Above the batteries of an electric ATV, 3.7 kg of power electronics need a firm base that also holds the two side panels. Measured from its centre, x rearward and y to the right, four frame posts present faces at x = ±140 mm, between 85 and 115 mm to each side. The units take M5 screws at (-93, 0), (103, 0), (-88, -148), (78, -148), (-86, 148), (-20, 148), (5, 148), (75, 148), (-28, 80) and (38, 80). The side panels lie 187 mm out on each side and take M6 screws 38 mm above the base's underside, at x = -65 and 35. Screws are fitted from one side only, with no room for a spanner behind. The frame shakes and gets damp. Output is five vehicles a year.

One bent sheet does both jobs. The floor carries the units, and a 52 mm flange on each side stands exactly 187 mm out, where the side panel lies against it. The flanges also stiffen the floor.

The middle of the floor is a tongue 280 mm long and 224 mm wide that ends at the posts' faces, where it is welded. The outer wings are only 204 mm long, which is all that their units need.

The material is 3.04 mm mild steel, cut by laser and bent. An M5 thread cut in it would have fewer than four turns, and loose nuts cannot be reached. So the ten unit holes are 6.4 mm and the four panel holes 8.7 mm, for pressed-in clinch nuts. They are drilled to size after laser cutting.

The model, in CadQuery:

```python
"""Power shelf."""

import cadquery as cq

SIDES = (-1, 1)  # left, right
SHEET = 3.04
CLINCH = {5: 6.4, 6: 8.7}  # holes for self-clinching nuts

SIDE_Y = 187
BOX = 30
RAIL_Y = 100
POSTS = {"bay": -850, "middle": -540}
BATTERY_X = -695
SHELF_Z, SIDE_SCREWS, SIDE_SCREW_Z = 560, (-760, -660), 598
UNITS = {  # length, width, height, place
    "Motor controller": (180, 130, 52, (-690, 0)),
    "Charging converter": (150, 54, 48, (-700, -148)),
    "Contactor": (50, 48, 52, (-748, 148)),
    "Main fuse": (54, 30, 28, (-655, 148)),
    "Precharger": (50, 26, 28, (-690, 80))}
UNIT_EAR = 8
UNIT_SCREWS = [(x + s * (length / 2 + UNIT_EAR), y) for length, _, _, (x, y) in UNITS.values() for s in SIDES]

half = (POSTS["middle"] - POSTS["bay"] - BOX) / 2

# Folded tray
part = (
    cq.Workplane("YZ")
    .polyline([
        (-SIDE_Y, 52), (-SIDE_Y, 0), (SIDE_Y, 0), (SIDE_Y, 52),
        (SIDE_Y - SHEET, 52), (SIDE_Y - SHEET, SHEET), (-SIDE_Y + SHEET, SHEET), (-SIDE_Y + SHEET, 52)])
    .close()
    .extrude(102, both=True)
)
part = part.edges("|X and >>Z[1]").fillet(SHEET)  # inside of the bends
part = part.edges("|X and <Z").fillet(2 * SHEET)  # outside of the bends

# Tongues that reach the posts
part = part.union(
    cq.Workplane("XY").box(2 * half, 2 * (RAIL_Y + 12), SHEET, centered=(True, True, False))
)

# Unit screws
part = part.cut(
    cq.Workplane("XY")
    .pushPoints([(x - BATTERY_X, y) for x, y in UNIT_SCREWS])
    .circle(CLINCH[5] / 2)
    .extrude(SHEET)
)

# Side screws
part = part.cut(
    cq.Workplane("XZ")
    .pushPoints([(x - BATTERY_X, SIDE_SCREW_Z - SHELF_Z) for x in SIDE_SCREWS])
    .circle(CLINCH[6] / 2)
    .extrude(SIDE_Y + 1, both=True)
)

result = part
```
